- Holds a wheel on the end of its shaft, under one M8 screw. The same piece serves four chain wheels and one water-turbine runner in each robot: 300 a year.
- Chain wheel: hub 40 mm across, with a hexagonal bore of 22 mm over its flats. The shaft ends 0.5 mm inside the hub's face.
- Runner: hub 36 mm across, bore 20 mm, shaft end also 0.5 mm inside.
- Screw heads are 13 to 14 mm across and clamp with 3 kN.
- Over the chain wheel a cap leaves 8.9 mm from the hub's face; the screw head needs 4.4 mm of that.
- Surroundings: grease at the chain, running water at the runner.

The washer must bridge the largest bore and still fit the smaller hub. The hexagon measures 25.4 mm over its corners and the runner's hub 36 mm, so 30 mm across suits both. Inside its chamfer it bears 2 mm wide at the corners, and more along the flats.

Because the shaft ends below the hub's face, the clamp force bends the washer like a small plate. At 3 kN a thickness of 3.5 mm gives about 180 MPa, just below the yield of 304. The screw must therefore be tightened to a set torque, about 5 N m with thread lock, and not by feel. The cap allows 4.5 mm at most; 3.5 leaves 1 mm over the screw head.

Stainless is needed for the runner, and one piece for all five places saves a part number. It is turned from bar, bored 8.5 mm and parted off.

CAD program (CadQuery, mm):

```python
"""End washer."""

import cadquery as cq

bore = 8.5
d = 30
length = 3.5

result = (
    cq.Workplane("XY")
    .circle(d / 2)
    .circle(bore / 2)
    .extrude(length)
    .edges("%CIRCLE")
    .chamfer(0.3)
)
```
